Two opposed vanes sweep the first stage of an oil-sealed vacuum pump. One design serves both, so 6,000 are needed a year.

- Rotor: Ø71.95, 1,400 rpm, with a slot 9 mm wide right through it.
- Stator: iron, Ø90 bore, 105 mm long, its centre 9 mm off the rotor's axis. The vane's tip must stay on the bore all round.
- Between the vanes: two coil springs, 5 mm outside diameter, 39 mm free, which must work at 32 to 34 mm. A pin of 3 × 30 mm lies inside each.
- Pressure across the vane: up to 0.14 MPa.
- Mineral oil at about 75 °C, with water vapour at times.
- Low rubbing force matters, as the pump runs all day.

At its furthest the tip is 54 mm from the axis, so 18 mm stands out of the rotor. A height of 40 mm keeps 22 mm in the slot and still leaves 8 to 10 mm between the two vanes.

Phenolic laminate runs well on oiled iron and weighs about 50 g here. Thrown outward it presses at its furthest with 0.05 × 146.6² × (0.034 + 0.011) = 48 N; an iron vane would press about five times as hard. The 0.011 m, from 9 + 9² / 39 mm, is for the bore turning the vane back into its slot. Bending at the slot's mouth is 0.14 × 18² / 2 over 8.94² / 6, or 1.7 MPa, which is little for laminate.

The vane is milled from sheet to 8.94 mm, for 0.06 mm of play, and 104.8 mm long. The tip is rounded at 6 mm, because its angle to the bore changes as it turns. Two flat-bottomed pockets in the heel, 5.5 mm wide and 12 mm deep, hold the springs at their working length.

CAD program (CadQuery, mm):

```python
"""HV vane."""

import math
import cadquery as cq

HV_L = 105
VANE_T = 8.94
VANE_H = 40
VANE_TIP = 6
POCKET_D = 5.5
POCKET_L = 12
HV_VANE_L = HV_L - 0.2
HV_SPRINGS = (-28, 28)


def vane_pockets(springs):
    return (
        cq.Workplane("YZ")
        .pushPoints([(0, w) for w in springs])
        .circle(POCKET_D / 2)
        .extrude(POCKET_L)
    )


length = HV_VANE_L
springs = HV_SPRINGS

# where the round tip meets the flat sides
tip_x = VANE_H - VANE_TIP + math.sqrt(VANE_TIP**2 - (VANE_T / 2) ** 2)

blade = (
    cq.Workplane("XY")
    .moveTo(0, -VANE_T / 2)
    .lineTo(tip_x, -VANE_T / 2)
    .threePointArc((VANE_H, 0), (tip_x, VANE_T / 2))
    .lineTo(0, VANE_T / 2)
    .close()
    .extrude(length / 2, both=True)
    .cut(vane_pockets(springs))
)

result = blade
```
